- One of a pair that carries a crane's boom on its lifting cylinder.
- Datum: the axis of the cylinder's pin, which is 69.9 across.
- Above: a flat saddle plate on the boom's underside, 62 from the axis, 420 long and 280 wide.
- Between the pair: the cylinder's eye, radius 60, 99 wide over its bush flanges. The pair stands 100 apart.
- Below: with the cylinder closed, its top face comes to 82 under the axis.
- Load on the pair: 503 kN upward at most, 137 kN downward when the boom is driven down.
- The eye turns as the boom tilts through 54 degrees.
- 40 a year.

The big load pushes the lug against the saddle, so it needs a broad top more than a heavy eye. I cut it from 30 mm S355 plate, 340 long where it meets the saddle and tapering down to a round of 60 about the pin. The ends of the top are 12 high, which gives the weld a square edge to start on.

Half of 503 kN on 70 × 30 mm is 120 MPa of bearing pressure, which S355 takes without a bush, since the turning happens in the eye, which has bushes. Pulled downward, the 67 mm of plate on each side of the hole have 68,500 / 4,020 = 17 MPa, and the 25 mm under it is sheared on two planes with 68,500 / 1,500 = 46 MPa.

The round reaches 60 below the axis, 22 clear of the closed cylinder. Both lugs are welded on first and the 70 bore is reamed afterwards, so that the pin passes through the pair in line.

The model, in CadQuery:

```python
"""Lift lug."""

import math
import cadquery as cq

lift_pin = 70
lift_lug = (1383, 250)
eye_r = 60
lug_t = 30
saddle = (420, 280, 30)
sections = [dict(w=280, h=380, t=10, r=20, mid=532, mouth=2385, long=2885), dict(w=240, h=320, t=8, r=16, mid=524, mouth=2660, long=3000),
            dict(w=204, h=280, t=8, r=16, mid=524, mouth=2860, long=3180), dict(w=168, h=240, t=8, r=16, mid=524, mouth=2860, long=1700)]

boom_under = sections[0]["mid"] - sections[0]["h"] / 2


def make_lift_lug():
    top = boom_under - saddle[2] - lift_lug[1]
    # the flanks run from the plate's lower corners tangent to the eye
    way = math.atan2(top - 12, 170) + math.asin(eye_r / math.hypot(170, top - 12))
    x, y = eye_r * math.sin(way), -eye_r * math.cos(way)
    return (
        cq.Workplane("XY")
        .moveTo(x, y)
        .lineTo(170, top - 12)
        .lineTo(170, top)
        .lineTo(-170, top)
        .lineTo(-170, top - 12)
        .lineTo(-x, y)
        .threePointArc((0, -eye_r), (x, y))
        .close()
        .moveTo(0, 0)
        .circle(lift_pin / 2)
        .extrude(lug_t)
    )


result = make_lift_lug()
```
